Background: this is the gripping skin of a prosthetic little finger, worn every day and wiped clean. It sits on a hollow printed nylon core that stands neither heat nor pressure.

Heights count from the joint below the tip; the palm is at -y. The core has oval sections:

| z, mm | front y | back y | half width |
|---|---|---|---|
| 10.7, above the step | -4.9 | 4.8 | 4.6 |
| 15.3 | -5.0 | 4.4 | 4.5 |
| 23.1 | -5.5 | 3.0 | 4.2 |
| 28 | -5.9 | 1.6 | 3.9 |
| 31, end | -5.7 | 0.3 | 3.3 |

- At z = 10.7 the core steps out by 1.5 mm all round; the skin must end flush there.
- It must grip smooth objects with about 12 N on the pad, and must not peel or roll off.
- Finished finger no longer than 38 mm.
- 300 a year.

Grip on smooth things calls for a soft, high-friction skin, and silicone also stands wiping. Its weak side is wear: it scuffs and tears sooner than polyurethane, and a worn skin is replaced together with its core.

It is cast straight round the primed core. The bond then covers the whole inside, so the skin cannot roll off, and no separate glueing is needed. A cold-cure grade is used because the core would suffer from a hot press. It is poured through a gate at the tip.

The skin is 1.5 mm thick along the sides. That matches the core's step at z = 10.7, so the seam is flush and has no lip to catch. Over the end it grows to 3 mm, where the finger meets things first, and closes in a rounded tip at z = 34. It is thinnest round the rim of the core's flat end, about 1.2 mm at the back. A sharp rim there would cut into the silicone when the finger is knocked, so the core's rim must be rounded by 1 mm before it is primed.

The outline follows the core's: the front swells to -7.4 mm at the pad and the back slopes down toward the tip, like a slightly bent finger.

CAD program (build123d, mm):

```python
"""Short tip cover."""

import functools
import math
from build123d import *

SECOND = {"short": 34, "medium": 38.5, "long": 41}  # mid joint to tip
SEAM_Z = 10.7
TIP_SKIN = 1.5


def tip_rows(length):
    """z, front, back, half width, fullness. The outer joint is a fixed, slight bend."""
    return [(0, -6.5, 6.5, 6.2, 2.2), (10, -6.4, 6.3, 6.1, 2.2), (0.45 * length, -6.5, 5.9, 6, 2.2), (0.68 * length, -7, 4.5, 5.7, 2.2), (length - 6, -7.4, 3.1, 5.4, 2.2),
            (length - 3, -7.2, 1.8, 4.8, 2.1), (length - 1, -6, 0, 3.2, 2), (length, -3.9, -2.5, 0.7, 2)]


CUT = Mode.SUBTRACT


def at_z(z):
    return Plane.XY.offset(z)


def polar(r, degrees):
    return r * math.cos(math.radians(degrees)), r * math.sin(math.radians(degrees))


def between(rows, at):
    """The row at a place, on curves through the given rows that never overshoot them."""
    k = max(0, min(len(rows) - 2, sum(row[0] <= at for row in rows) - 1))
    rates = [[(v - u) / (rows[i + 1][0] - rows[i][0]) for u, v in zip(rows[i], rows[i + 1])] for i in (max(k - 1, 0), k, min(k + 1, len(rows) - 2))]
    slopes = [[2 * p * q / (p + q) if p * q > 0 else 0 for p, q in zip(a, b)] for a, b in zip(rates, rates[1:])]
    h = rows[k + 1][0] - rows[k][0]
    t = (at - rows[k][0]) / h
    return [(1 + 2 * t) * (1 - t) ** 2 * a + t * (1 - t) ** 2 * h * p + t * t * (3 - 2 * t) * b + t * t * (t - 1) * h * q for a, b, p, q in zip(rows[k], rows[k + 1], *slopes)][1:]


def hoop(points):
    return Wire([Edge.make_spline([Vector(p) for p in points], periodic=True, parameters=list(range(len(points) + 1)))])


def digit(rows, sections=26, middle=lambda z: 0, points=20):
    """A smooth finger or thumb along Z through rows (z, y0, y1, half width, fullness); middle gives its x."""
    run = [0]
    for a, b in zip(rows, rows[1:]):
        run.append(run[-1] + math.dist(a[:4], b[:4]) ** 0.7)
    hoops = []
    for k in range(sections):
        z, y0, y1, half, n = between([(s, *row) for s, row in zip(run, rows)], run[-1] * k / (sections - 1))
        unit = [polar((abs(c) ** n + abs(s) ** n) ** (-1 / n), a) for a in (360 * i / points for i in range(points)) for c, s in [polar(1, a)]]
        hoops.append(hoop([(middle(z) + half * u, (y0 + y1) / 2 + (y1 - y0) / 2 * v, z) for u, v in unit]))
    return Solid.make_loft(hoops)


def under(rows, skin):
    """The rows of what lies under a skin."""
    return [(z, y0 + skin, y1 - skin, half - skin, n) for z, y0, y1, half, n in rows]


@functools.cache
def tip_body(size):
    return digit(tip_rows(SECOND[size]))


@functools.cache
def tip_stub(size):
    return digit(under(tip_rows(SECOND[size])[:-2], TIP_SKIN), 12)


size = "short"

with BuildPart() as cover:
    add(tip_body(size))
    split(bisect_by=at_z(SEAM_Z))
    add(tip_stub(size), mode=CUT)

result = cover.part
```
